Two of these sit under a magnetic gripper's housing, one per pole, and pass its flux into flat plate or into pipe of 60.3 to 88.9 mm lying along the centreline. With z = 0 at the working face, y = 0 on the centreline and x = 0 under the first magnet, the housing's underside is at z = 10, its pole wall ends at y = 48.8 and at x = −48 and 288, and its M8 threads are at y = 35, x = −38.5 to 278.5 in steps of 79.25; the shoe also keeps in the rims of 68.8 mm cover discs centred at x = 0, 80, 160 and 240. Each takes 8,683 N of pull and 2,109 N of shear, on scaly plate up to 150 °C, and 300 are needed a year.

Flux and wear meet here, so the shoe is mild steel S235, milled, ground on both faces to keep the air gaps small, and nickel plated.

The inner side slopes at 30° from y = 24.5 at the working face to 7.7 at the top. Pipe touches at half its radius, 15.1 to 22.2 mm, on the slope between the reliefs, and the smallest pipe's top stays 0.5 mm below the housing. A 0.3 mm land avoids a feather edge.

Four 68 mm reliefs leave the discs open but overlap their rims by 0.4 mm. What remains touches plate over about 5,815 mm², so 8,683 N needs 1.94 T.

Five M8 carry 1.74 kN each, 47 MPa. Counterbores 15.5 x 5 sink their button heads 0.6 mm below the face. The shape is symmetrical end to end, so the same piece, turned round, serves the other pole.

The model, in CadQuery:

```python
"""Pole shoe. Origin under the first magnet on the working face; drawn for the +y side."""

import math
import cadquery as cq

WIDTH = 97.6
STATION_PITCH, STATION_END = 80, 48
STATIONS = [k * STATION_PITCH for k in range(4)]
MIDDLE = STATIONS[-1] / 2
BOLT_PITCH, BOLT_Y = 79.25, 35
BOLT_XS = [MIDDLE + k * BOLT_PITCH for k in range(-2, 3)]
CLEAR = {5: 5.5, 6: 6.6, 8: 9, 10: 11}
BREAK = 0.3  # broken edges
SHOE_H, SHOE_FLAT_Y, SHOE_ANGLE = 10, 24.5, 30
SHOE_LAND = 0.3  # a land in place of the feather edge
SHOE_INNER_Y = SHOE_FLAT_Y - (SHOE_H - SHOE_LAND) / math.tan(math.radians(SHOE_ANGLE))
SHOE_CBORE_D, SHOE_CBORE_H, WINDOW_D = 15.5, 5, 68  # on the underside
BLOCK_L = STATIONS[-1] + 2 * STATION_END

shoe = (
    cq.Workplane("YZ", origin=(-STATION_END, 0, 0))
    .polyline([
        (SHOE_FLAT_Y, 0),
        (WIDTH / 2 - BREAK, 0),
        (WIDTH / 2, BREAK),
        (WIDTH / 2, SHOE_H),
        (SHOE_INNER_Y, SHOE_H),
        (SHOE_INNER_Y, SHOE_H - SHOE_LAND),
    ])
    .close()
    .extrude(BLOCK_L)
)

# The underside looks down: its local axes are (y, x)
shoe = (
    shoe.copyWorkplane(cq.Workplane("YX"))
    .pushPoints([(0, x) for x in STATIONS])
    .hole(WINDOW_D)
    .copyWorkplane(cq.Workplane("YX"))
    .pushPoints([(BOLT_Y, x) for x in BOLT_XS])
    .cboreHole(CLEAR[8], SHOE_CBORE_D, SHOE_CBORE_H)
)
shoe = shoe.faces("<Z").edges(cq.selectors.RadiusNthSelector(0)).chamfer(BREAK)

result = shoe
```
